A radio-controlled glider of 65 g steers by the thrust difference of two motors under its wing. No surface moves, so the wing itself must turn yaw into bank.

Datum: x from the centre plane, y aft from the nose, z up from the belly.

- Glide at 8 m/s or less; survive 3 g.
- Span up to 550 mm.
- Sit in a fuselage saddle from y 112 to 196.5, z 46.4 falling to 45, and continue the fuselage's rounded back, about 31 mm wide at the saddle and up to z 58.
- Centre itself in a well 16 mm wide at z 41, open from y 117 to 173, whose walls lean outward by 3° toward the top.
- Carry two motor holders at x ±81. Their flanges are 12 x 11.5 x 1.25 mm, at y 122.5 to 134, with tops at z 52.1.
- Hide two 1 mm leads a side, from x 81, y 140 to the centre, behind a tape of 56 x 12 mm stuck to the underside at x ±46, y 142.
- Take a stiffening rod, 1.5 x 300 mm, across the span at y 145.

Yearly need: 100,000.

Slow flight sets the area. A 480 mm span on an 83 mm root chord gives about 0.036 m². At an estimated lift coefficient of 0.54, 65 g then glides at 7.3 m/s.

The wing is one solid piece of EPP at 60 g/l, bead-moulded and parted on the chord. The section is 8 mm thick at its crest, with a flat underside for the grooves and seats. The trailing edge is 3 mm or more, so that beads fill it. At 3 g the root moment is 107 N·mm. A bar of 80 x 5 mm would see 0.32 MPa, about where this foam begins to crush (0.3 MPa); the real section, 8 mm thick with a modulus of about 470 mm³, sees 0.23 MPa even without the rod, and holds.

The inner panels rise at 2.7° and the tips stand 36 mm above the root, which gives the bank in a yaw.

Underneath are a 2.6 x 1.6 mm groove for the leads, a groove for the rod, and pockets with 0.3 mm play for the flanges. A 15.8 mm wide key drops into the well. The centre carries the fuselage's back as a fairing. A dummy aileron is outlined 0.3 mm deep on top of each half.

The part in CadQuery (millimetres):

```python
"""Wing."""

import math
import cadquery as cq

SPAN, LENGTH = 480, 385
FOAM_DRAFT, PLASTIC_DRAFT, SHUT_DRAFT = 2, 0.6, 3  # the last on the key, as on the walls of its well
FOAM_PLAY, GLUE_LINE = 0.3, 0.1  # room round what lies in foam, and glue under it
BODY = [(0, 1, 16.5, 18.5), (0.5, 2.5, 14, 21), (5, 6, 10, 25.5), (16, 11, 6, 31.5), (34, 16, 2.5, 38.5),
        (58, 19, -0.3, 46), (85, 19.5, 0, 52.5), (115, 19, 2, 57), (152, 18, 6, 58), (194, 16.5, 15, 56),
        (240, 14, 24, 55.5), (288, 12, 30.5, 56), (331, 10, 34, 56), (362, 7, 36.5, 55), (LENGTH, 4.5, 39.5, 53.5)]
FULLNESS = 2.2  # of the sections; 2 is an ellipse
SHARES = (0.01, 0.04, 0.1, 0.2, 0.33, 0.5, 0.7, 0.88, 1)
FLAT = (0.33, 0.48, 0.5, 0.5, 0.5, 0.5, 0.5, 0.5, 0.5)
ARCH = (0.06, 0.25, 0.58, 0.88, 1, 0.92, 0.64, 0.26, 0)
WING = [(0, 112.5, 48.5, 195.5, 47, 5, 3), (32, 113, 50, 197, 48.5, 5, 3), (64, 114.5, 51.5, 198, 50, 5, 3),
        (96, 117, 53, 198.5, 51.5, 5, 3), (126, 119.5, 54.5, 199, 53, 4.7, 3), (152, 122.5, 56, 199, 54.5, 4.3, 3),
        (175, 126, 58, 199, 57, 3.8, 3.1), (194, 131.5, 61.5, 200.5, 60.5, 3.4, 3.2), (210, 139, 66.5, 203.5, 66, 3.2, 3.3),
        (223, 150, 72.5, 208, 72, 2.7, 3.5), (233, 164.5, 78.5, 211.5, 77.5, 2, 3.6), (238, 181, 82.5, 213.5, 81.5, 1.3, 3.6),
        (SPAN / 2, 201, 84.5, 214, 83.5, 0.5, 3.6)]
DIHEDRAL = math.degrees(math.atan2(WING[2][2] - WING[0][2], WING[2][0]))
INCIDENCE = math.degrees(math.atan2(WING[0][2] - WING[0][4], WING[0][3] - WING[0][1]))
BLEND_HEIGHT, BLEND_WIDTH = 2.4, 30  # of the upper surface into the fairing
SADDLE = [(112, 46.4), (196.5, 45)]  # the wing's seat from seam to seam: y, z
KEY_Y, KEY_Z, KEY_LENGTH, KEY_WIDTH = 161, 41, 22, 15.8  # centres the wing in its well
AILERON_INNER, AILERON_OUTER, AILERON_Y, SCRIBE_WIDTH, SCRIBE_DEPTH = 80, 152, 185, 1, 0.3  # dummy aileron
LEAD_Y, GROOVE_WIDTH, GROOVE_DEPTH = 140, 2.6, 1.6
SPAR_Y, SPAR_D, SPAR_LENGTH, SPAR_DEPTH, SPAR_BEND = 145, 1.5, 300, 1.3, 400  # carbon rod
TAPE_Y = 142
TAPE_Z = 46.5
MOTOR_X = 81
MOTOR_Z = 44.5
NACELLE_Y = 114
HOLDER_LENGTH = 20
FLANGE_WIDTH = 12
FLANGE_LENGTH = 11.5
FLANGE_TOP = 7.6


def fair(rows, steps=3):
    """Stations on the cubic B-splines that the rows guide, so many to a row."""
    beyond = lambda a, b: [2 * u - v for u, v in zip(a, b)]
    guide = [beyond(*rows[:2]), *rows, beyond(*rows[:-3:-1])]
    stations = []
    for k in range(len(rows) - 1):
        for t in (i / steps for i in range(steps)):
            weights = ((1 - t) ** 3, 3 * t ** 3 - 6 * t * t + 4, 3 * t * (1 + t - t * t) + 1, t ** 3)
            stations.append([sum(w * v for w, v in zip(weights, column)) / 6 for column in zip(*guide[k:k + 4])])
    return [*stations, rows[-1]]


def oval(y, half, belly, back):
    """A section of the fuselage."""
    full = lambda v: math.copysign(abs(round(v, 9)) ** (2 / FULLNESS), v)
    turns = [k * math.tau / 16 for k in range(16)]
    points = [cq.Vector(half * full(math.sin(t)), y, (back + belly - (back - belly) * full(math.cos(t))) / 2) for t in turns]
    return cq.Wire.assembleEdges([cq.Edge.makeSpline(points, periodic=True, parameters=list(range(17)))])


def aerofoil(nose, tail, up, thick, halves, edge, crest=0):
    """A section from nose to tail, with a round trailing edge of that thickness; a crest raises only the upper side."""
    nose, tail, up = cq.Vector(nose), cq.Vector(tail), cq.Vector(up)
    heel = tail - (tail - nose).normalized() * (edge / 2)
    blunt = edge / 2 - halves[-1] * thick
    contour = lambda side, rise: [nose + (heel - nose) * share + up * (rise * arch + side * (half * thick + blunt * share ** 3))
                                  for share, half, arch in zip(SHARES, halves, ARCH)]
    upper, lower, steps = contour(1, crest), contour(-1, 0), [math.sqrt(share) for share in SHARES]
    spline = cq.Edge.makeSpline([*upper[::-1], nose, *lower], parameters=[*(-s for s in steps[::-1]), 0, *steps])
    return cq.Wire.assembleEdges([spline, cq.Edge.makeThreePointArc(lower[-1], tail, upper[-1])])


def pocket(origin, width, length, corner, depth, draft=FOAM_DRAFT):
    """A block with round corners that has these sizes at the origin; a positive draft narrows it away from there."""
    outline = cq.Sketch().rect(width, length).vertices().fillet(corner)
    return cq.Workplane("XY", origin=origin).placeSketch(outline).extrude(depth, taper=draft)


def skin():
    """The fuselage's whole outside, from which the wing's fairing is cut."""
    return cq.Workplane(obj=cq.Solid.makeLoft([oval(*station) for station in fair(BODY)]))


def above(line, lean=FOAM_DRAFT, reach=25):
    """All that lies above a line in the side view, out past both flanks; a positive lean parts its ends upward."""
    (front, low), (rear, high) = line
    slope = math.tan(math.radians(lean))
    return (
        cq.Workplane("YZ")
        .polyline([*line, (rear + (80 - high) * slope, 80), (front - (80 - low) * slope, 80)])
        .close()
        .extrude(reach, both=True)
    )


def underside(x, y):
    """The height of the wing's flat underside."""
    return TAPE_Z + abs(x) * math.tan(math.radians(DIHEDRAL)) - (y - TAPE_Y) * math.tan(math.radians(INCIDENCE))


def spar_path():
    """The rod is sprung to the dihedral as it is laid in its groove."""
    point = lambda x: (x, underside(x, SPAR_Y) + SPAR_DEPTH)
    bend = SPAR_BEND * math.sin(math.radians(DIHEDRAL))
    return (
        cq.Workplane("XZ", origin=(0, SPAR_Y, 0))
        .moveTo(*point(-SPAR_LENGTH / 2))
        .lineTo(*point(-bend))
        .tangentArcPoint(point(bend), relative=False)
        .lineTo(*point(SPAR_LENGTH / 2))
    )


def spar_groove():
    width = SPAR_D + GLUE_LINE
    start = (-SPAR_LENGTH / 2, SPAR_Y, underside(-SPAR_LENGTH / 2, SPAR_Y) + SPAR_DEPTH)
    along = (1, 0, -math.tan(math.radians(DIHEDRAL)))
    return (
        cq.Workplane(cq.Plane(origin=start, xDir=(0, 1, 0), normal=along))
        .center(0, -2)
        .slot2D(4 + width, width, 90)
        .sweep(spar_path(), transition="transformed")
    )


def aileron_scribes(panel):
    """The dummy aileron's outline, sunk into the upper surface."""
    length, chord = AILERON_OUTER - AILERON_INNER, 40
    return (
        cq.Workplane("XY", origin=(AILERON_INNER + length / 2, AILERON_Y + chord / 2, 51))
        .rect(length + SCRIBE_WIDTH, chord + SCRIBE_WIDTH)
        .rect(length - SCRIBE_WIDTH, chord - SCRIBE_WIDTH)
        .extrude(12)
        .cut(panel.translate((0, 0, -SCRIBE_DEPTH)))
    )


def wing_section(x, y0, z0, y1, z1, crest, base):
    """Toward the root the upper surface rises and blends into the fairing."""
    swell = BLEND_HEIGHT * max(0, 1 - x / BLEND_WIDTH) ** 2
    return aerofoil((x, y0, z0), (x, y1, z1), (0, 0, 1), base, FLAT, base, crest + swell)


def wing_outside():
    """Both panels, the fairing that carries the fuselage's back across them, and the key."""
    panel = cq.Workplane(obj=cq.Solid.makeLoft([wing_section(*station) for station in fair(WING)]))
    panel = panel.cut(aileron_scribes(panel))
    fairing = skin().intersect(above(SADDLE, -FOAM_DRAFT / 2))
    key = pocket((0, KEY_Y, KEY_Z), KEY_WIDTH, KEY_LENGTH, 3, 7, -SHUT_DRAFT)
    return panel.union(panel.mirror("YZ")).union(fairing).union(key)


def wing_pockets():
    """Under the wing: seats for the holders' flanges, and grooves for leads and spar."""
    depth = 3
    flare = 2 * depth * math.tan(math.radians(FOAM_DRAFT))
    seat = (cq.Location((MOTOR_X, NACELLE_Y + HOLDER_LENGTH, MOTOR_Z + FLANGE_TOP), (1, 0, 0), PLASTIC_DRAFT)
            * cq.Location((0, -FLANGE_LENGTH / 2, -depth)))
    flange = (
        cq.Workplane(cq.Plane(seat))
        .rect(FLANGE_WIDTH + FOAM_PLAY + flare, FLANGE_LENGTH + FOAM_PLAY + flare)
        .extrude(depth, taper=FOAM_DRAFT)
    )
    end = MOTOR_X + 2
    root, tip = (underside(x, LEAD_Y) + GROOVE_DEPTH for x in (0, end))
    lead = (
        cq.Workplane("XZ", origin=(0, LEAD_Y, 0))
        .polyline([(0, root), (0, root - 4), (end, tip - 4), (end, tip)])
        .close()
        .extrude(GROOVE_WIDTH / 2, both=True)
    )
    pockets = flange.union(lead)
    return pockets.union(pockets.mirror("YZ")).union(spar_groove())


result = wing_outside().cut(wing_pockets())
```
